- Top of a 12 V plug-in pack; it closes the cup, guides the pack into a tool's grip and presents the terminals.
- Datum: centre of the cup's rim, heights upward.
- Cup: ABS, with a step 2 mm below the rim; opening 71.7 mm square with 11.85 mm corners, and in front a bay for the latch, 6.5 mm deep, that narrows from 38.1 to 29.3 mm. A latch window in front, open at the rim, must be closed to 5 mm depth over 26 mm.
- Nine cells stand below with tops at -11, under 0.3 mm strips; they must not rattle. A tenth, 23 × 43 mm, stands at the centre from -9.8 to 33.2, its rim 1 mm lower than its pole, with a cut-out 3.6 mm high above it, up to 38, and a lead running up in front.
- Grip opening: 28.7 mm wide, 33.2 mm long, round-ended, its middle 2.25 mm in front of the datum.
- Two terminals with 3 mm shanks at (-4.5, -4.5) and (4.5, 4.5), height 55; contacts press with 7 N each.
- A latch tongue, 16 × 2 mm, passes through in front, its front face 38.5 mm from the datum, and stands 7.4 mm above the rim. It swings 4° inward about a pivot in the plane of that face, at height -34; its spring, 6 mm across at height -6.5, needs a seat. The latch's shoulders bear up under the plate and carry the pack.
- 3,000 a year.

The tenth cell needs a housing that reaches up to the contacts, so plate and stem are moulded as one piece. It is ABS like the cup, for ultrasonic welding. A 60° ridge, 0.3 mm high, runs under the plate's edge and melts into the cup's step.

The stem is 28.4 mm wide at its foot, 55 mm high, with 1.8 mm walls and 1° of draft. Inside it is still 23.6 mm wide at the top of the cell. It is 4.5 mm longer toward the front, which makes room for the lead. This does not key the pack: the outline is the same turned about, so the stem also enters backwards, with the pack 4.5 mm off. The latch's tongue then meets the underside of the grip and stops the terminals about 5 mm short of the contacts.

Ribs under the plate hold the cells down through soft polyurethane foam, and the front one also seats the latch spring. Ribs that ended 0.2 mm above the cells' strips, with no foam, would leave that much play, and 1.7 mm over a cell that is 1.5 mm short, so the cells would rattle. The ribs therefore end 1 mm above the strips and press into foam 3 mm thick and 10 mm wide, stuck on the cells; it fills the gap of 1 mm, or 2.5 mm over a short cell. The front strip of foam leaves out its middle 10 mm, where it would stand up into the latch spring. A rib across the stem holds the tenth cell down in the same way. The two middle cells stand on each other and can both be short, so the rib's two legs end 2 mm above the tenth cell's rim, each on a pad of the same foam, 6 × 10 mm and 6 mm thick, for a gap of 2 to 5 mm. Between its legs the rib passes 0.2 mm above the cut-out, which is welded to that cell's strip and stays with it. The terminals press into 2.95 mm holes, with a 2.5 mm fence between them against bridging metal. The tongue's slot is just long enough for 4° and stops the latch at both ends.

The part in CadQuery (millimetres):

```python
"""Battery lid; the centre of the cup's rim lies at (0, 41, 0), and the front faces -y."""

import cadquery as cq
from math import cos, radians, tan

RIB = 1.3
DRAFT = 0.6
PACK, PACK_FRONT, PACK_R = 74, 4, 13
PACK_Y = PACK_FRONT + PACK / 2
PAD_W, PAD_FRONT, PAD_SLOPE = 30.5, -2.5, 0.68
SKIN = 1.8
CUP_DRAFT = 0.6
CUP_WALL = 1.7
LID_T = 2
REBATE = 0.55
RIDGE_W, RIDGE_H, RIDGE_ANGLE = 0.4, 0.3, 60  # energy director under the lid's edge
CELL_D = 23
CELL_L = 43
CELL_PITCH = 23.1
CELL_Z = -54
LINK_T = 0.3
FOLD_R = 0.3
FOLD_H, CUT_OUT = 2 * (FOLD_R + LINK_T), (7, 18, 3.6)
TOP_CELL_Z = CELL_Z + CELL_L + FOLD_H
CUT_OUT_Z = TOP_CELL_Z + CELL_L + FOLD_H
FOAM_GAP, STEM_FOAM_GAP = 1, 2  # over the longest cells; soft foam, 3 and 6 mm thick, is squeezed in here
STEM_W, STEM_NOSE, STEM_H, STEM_DRAFT, FENCE_H = 28.4, 4.5, 55, 1, 2.5  # the nose makes room for a lead beside the tenth cell
STUD_SHANK = 3
STUD_AT = 4.5
STUDS = [(way * STUD_AT, PACK_Y + way * STUD_AT) for way in (-1, 1)]
TAB_W = 26
TAB_H = 5
LATCH_AT = (2.5, -34)
LATCH_T = 2
TONGUE_W = 16
LATCH_SWING = 4


def slope(angle):
    return tan(radians(angle))


def pad(inset, y):
    """The latch pad's half width at depth y."""
    return PAD_W / 2 + (y - PAD_FRONT) * PAD_SLOPE - inset * (1 + PAD_SLOPE ** 2) ** 0.5


def pack_outline(inset):
    side = PACK - 2 * inset
    return cq.Sketch().rect(side, side).vertices().fillet(PACK_R - inset)


def lid_plate(play=0):
    """The lid's plate, with the part that covers the latch pad."""
    inset = CUP_WALL - REBATE + play
    front, back = PAD_FRONT + inset, PACK_FRONT + inset + 0.5
    # the pad's sides lean in by the cup's draft from 1 mm above the lid
    w0, w1 = [pad(inset, y) - slope(CUP_DRAFT) for y in (front, back)]
    cover = (
        cq.Workplane("XY")
        .polyline([(-w0, front), (w0, front), (w1, back), (-w1, back)])
        .close()
        .extrude(-LID_T)
    )
    return (
        cq.Workplane("XY", origin=(0, PACK_Y, 0))
        .placeSketch(pack_outline(inset))
        .extrude(-LID_T)
        .union(cover)
    )


def upright(x0, x1, y0, y1, z0, z1, draft=DRAFT):
    """A block from z0 to z1 that narrows by the draft."""
    d = abs(z1 - z0) * slope(draft)
    return (
        cq.Workplane("XY", origin=((x0 + x1) / 2, (y0 + y1) / 2, z0))
        .rect(x1 - x0, y1 - y0)
        .workplane(offset=z1 - z0)
        .rect(x1 - x0 - 2 * d, y1 - y0 - 2 * d)
        .loft(ruled=True)
    )


def stem_body(inset=0):
    width = STEM_W - 2 * inset + 2 * LID_T * slope(STEM_DRAFT)
    return (
        cq.Workplane("XY", origin=(0, PACK_Y - STEM_NOSE / 2, -LID_T))
        .slot2D(STEM_NOSE + width, width, 90)
        .extrude(STEM_H + LID_T - inset, taper=STEM_DRAFT)
        .faces(">Z")
        .edges()
        .fillet(3 - inset)
    )


def stem_rib():
    """Stands across the stem, between the studs' tails; its legs hold the two middle cells down through foam, and its notch clears the cut-out."""
    rib = upright(-STEM_W, STEM_W, PACK_Y - RIB / 2 + 0.1, PACK_Y + RIB / 2 - 0.1, TOP_CELL_Z + CELL_L - 1 + STEM_FOAM_GAP, STEM_H, -DRAFT)  # the cell's rim is 1 mm lower than its pole
    return rib.cut(upright(-CELL_D / 3, CELL_D / 3, 0, PACK, TOP_CELL_Z, CUT_OUT_Z + CUT_OUT[2] + 0.2))


def weld_ridge():
    """Drawn as moulded: it melts into the cup's ledge when the lid is welded."""
    under = cq.Plane(origin=(0, PACK_Y, -LID_T), xDir=(1, 0, 0), normal=(0, 0, -1))
    outer, inner = [
        cq.Workplane(under).placeSketch(pack_outline(inset)).extrude(RIDGE_H, taper=lean * RIDGE_ANGLE / 2)
        for inset, lean in ((CUP_WALL - RIDGE_W - 0.05, 1), (CUP_WALL - 0.05, -1))
    ]
    # there is no ledge behind the latch pad
    return outer.cut(inner).cut(cq.Workplane("XY").box(2 * pad(0, PACK_FRONT), PACK_Y, PACK_Y))


y, low = LATCH_AT[0], CELL_Z + CELL_L + LINK_T + FOAM_GAP
lid = (
    lid_plate(0.05)
    .union(weld_ridge())
    .union(stem_body())
    .union(upright(-TAB_W / 2, TAB_W / 2, PAD_FRONT + 0.3, PAD_FRONT + 2.3, 0, -TAB_H))  # closes the button's window
)
for row, spans in ((-1, [(-30, 30)]), (0, [(-31, -16), (16, 31)]), (1, [(-30, 30)])):  # these ribs hold the cells down through foam; the first seats the spring
    at = PACK_Y + row * CELL_PITCH
    for span in spans:
        lid = lid.union(upright(*span, at - RIB / 2, at + RIB / 2 + 0.2, -LID_T, low))
lid = lid.union(upright(-RIB / 2, RIB / 2, PACK_Y - 11, PACK_Y + 8, STEM_H, STEM_H + FENCE_H))  # keeps metal from bridging the studs
lid = lid.cut(stem_body(SKIN).cut(stem_rib()))
lid = lid.cut(cq.Workplane("XY").pushPoints(STUDS).circle((STUD_SHANK - 0.05) / 2).extrude(STEM_H + FENCE_H))
far = y + LATCH_T / cos(radians(LATCH_SWING)) - LATCH_AT[1] * slope(LATCH_SWING)
lid = lid.cut(upright(-TONGUE_W / 2 - 0.3, TONGUE_W / 2 + 0.3, y, far, 0, -LID_T, 0))  # its ends stop the latch

result = lid
```
